Design the left outer panel of a built-in oven's casing. It ties the other casing pieces together and lets in cooling air. Depths are from the front frame's face, heights from the niche's floor.

- Outer face 275 mm from the oven's centre, in a niche 560 mm wide; screw heads also need room.
- The casing's sides run from height 3 to 580 and from depth 0 to 505.
- Insulation stands 17.6 mm inside the panel.
- 3.5 mm screws (depth/height): mounting strip 11/82, 442, 502, 542; base 90 and 410/12; control deck 90 and 410/486; hinge receiver 100/32 and 62.
- 2.9 mm screws: rear sheet 449/80 and 420; top cover 90 and 410/568; rear cover 493/80 and 520.
- The strip lies outside; flanges for every screw lie inside, the receiver's up to height 73.
- The receiver's screws pass on about 330 N when the open door is loaded.
- Air must enter above the deck, at height 475, but fingers must not.
- Keep it light; 100,000 a year.

Since every neighbour brings its own flange, this panel can stay flat, without a single fold. It is 0.6 mm galvanised DX51D, 505 x 577 mm, pierced, beaded and blanked. Zinc is finish enough inside a cabinet.

A flat sheet this large and thin would drum, so four square beads, 160 mm across and 1.5 mm high, stiffen it. They point inwards, where there is 17.6 mm of air, and leave the outer face smooth for sliding into the niche. The lowest bead edge is at about 78 mm, above the receiver's tail.

Twelve upright slots of 44 x 6 mm let in the air above the deck. They give about 3,100 mm² and are too narrow for a finger. The screw holes are 4 mm for the 3.5 screws and 3.4 for the 2.9 ones; the threads form in the neighbours.

CAD program (CadQuery, mm):

```python
"""Left side."""

import cadquery as cq

STOUT = 1
COVER = 0.6
SIDE = 275
CASE_BOTTOM = 3
CASE_TOP = 580
CASE_BACK = 505
INNER = SIDE - COVER
DECK = 474
INLET_Z = 530
STRIP_Z = 312
STRIP_HOLES = (130, 190, 230)
SIDE_BEAD = (160, 160)
SIDE_BEAD_H = 1.5
BEAD_R = 8
SIDE_BEADS = [(y, z) for y in (140, 330) for z in (160, 350)]
CLEAR = 4
CAV_D = 410
BACK = CAV_D + STOUT
WOOL = 25
SHIELD_Y = BACK + STOUT + WOOL
RECEIVER_L = 110
CASE_SCREW_Y = (90, 410)
STRIP_SCREWS = [(11, STRIP_Z + z) for z in (-STRIP_HOLES[2], *STRIP_HOLES)]
CASE_SCREWS = [(y, z) for z in (CASE_BOTTOM + 9, DECK + 12) for y in CASE_SCREW_Y]
TOP_SCREWS = [(y, CASE_TOP - 12) for y in CASE_SCREW_Y]
REAR_SCREWS = [(CASE_BACK - 12, z) for z in (80, 520)]
SHIELD_SCREWS = [(SHIELD_Y + 12, z) for z in (80, 420)]
TAIL_SCREWS = [(RECEIVER_L - 10, z) for z in (32, 62)]


def holes(points, d, reach=6):
    return (
        cq.Workplane("YZ", origin=(-SIDE, 0, 0))
        .pushPoints(points)
        .circle(d / 2)
        .extrude(reach, both=True)
    )


def bead(body, at, size, t, h):
    """Presses a flat-topped bead into the sheet, centred on the (y, z) point."""
    outline = (
        cq.Sketch()
        .rect(size[0] + 2 * h, size[1] + 2 * h)
        .vertices()
        .fillet(BEAD_R + h)
    )
    form = (
        cq.Workplane("YZ", origin=(-INNER, *at))
        .placeSketch(outline)
        .extrude(h, taper=45)
    )
    return body.union(form).cut(form.translate((-t, 0, 0)))


side = (
    cq.Workplane("YZ", origin=(-SIDE, 0, 0))
    .center(CASE_BACK / 2, (CASE_BOTTOM + CASE_TOP) / 2)
    .rect(CASE_BACK, CASE_TOP - CASE_BOTTOM)
    .extrude(COVER)
    .edges("|X")
    .fillet(2)
)

# air inlets
inlets = (
    cq.Workplane("YZ", origin=(-SIDE, 250, INLET_Z))
    .rarray(24, 1, 12, 1)
    .slot2D(44, 6, 90)
    .extrude(COVER, both=True)
)
side = side.cut(inlets)

for at in SIDE_BEADS:
    side = bead(side, at, SIDE_BEAD, COVER, SIDE_BEAD_H)

side = side.cut(holes(STRIP_SCREWS + CASE_SCREWS + TAIL_SCREWS, CLEAR))
side = side.cut(holes(SHIELD_SCREWS + TOP_SCREWS + REAR_SCREWS, 3.4))

result = side
```
